The carrier needs a removable bar that runs lengthwise out over its rear and holds a catch leg. If a hard stop rocks the carrier back, the leg meets the ground before the generator's guard does.

Datum: the rear cross member's centre line, on its top face. A second cross member lies 385 mm further forward at the same height. Both are 80 mm wide, with an M8 thread in the top on the bar's line. The leg, a 34 mm round tube, is welded underneath, 225 mm behind the datum. Allow 1 kN upward at its foot.

Two guard tubes cross above the bar, 85 mm behind and 100 mm ahead of the datum, with their undersides 30 mm above the cross members. The bar comes off whenever the generator slides out to the rear. It lives outdoors. Three a year.

The 30 mm under the guard tubes settles the section: a flat 50 × 25 × 3 box tube in S235 slides in with 5 mm to spare, and its 50 mm width gives the leg's weld a seat. It is sawn to 740 mm, drilled in a jig and painted.

The leg's 1 kN acts 225 mm behind the first screw, so 225 N m bends the bar there. With both holes taken out the section modulus is about 2,100 mm³, which gives 107 MPa.

A screw through the full height would crush the tube and put its head near the guard. Instead, each M8 head sits inside on the lower wall, over a 9 mm hole, and goes in through a 15 mm hole in the top. The two pairs stand 385 mm apart. The bar runs 90 mm past the leg's centre and 40 mm past the front screw.

The part in FreeCAD (millimetres):

```python
"""Stand bar. z runs forward along the tube's axis from its rear end, 315 mm behind the datum; y is up, and y = 0 lies 12.5 mm above the cross members.
The X constants are places along the carrier, where the datum is at -475."""

import FreeCAD as App
import Part
from FreeCAD import Vector

Y = Vector(0, 1, 0)
CLEAR = {8: 9}

AXLE_X = -90
CROSS_X = (-475, AXLE_X, 540, 860)
STAND_W, STAND_H, STAND_WALL, STAND_R = 50, 25, 3, 6
STAND_X0 = -790
STAND_X1 = -50


def oblong(w, h, r, length):
    """A bar along z with rounded corners, centred on the axis."""
    bar = Part.makeBox(w, h, length, Vector(-w / 2, -h / 2, 0))
    return bar.makeFillet(r, [e for e in bar.Edges if abs(e.Length - length) < 1e-6])


length = STAND_X1 - STAND_X0

outside = oblong(STAND_W, STAND_H, STAND_R, length)
inside = oblong(STAND_W - 2 * STAND_WALL, STAND_H - 2 * STAND_WALL, STAND_R - STAND_WALL, length)
tube = outside.cut(inside)

# Each hole goes through one wall only, from the middle of the tube outwards
holes = []
for x in CROSS_X[:2]:
    spot = Vector(0, 0, x - STAND_X0)
    holes.append(Part.makeCylinder(15 / 2, STAND_H, spot, Y))
    holes.append(Part.makeCylinder(CLEAR[8] / 2, STAND_H, spot, -Y))

result = tube.cut(holes)
Part.show(result)
```
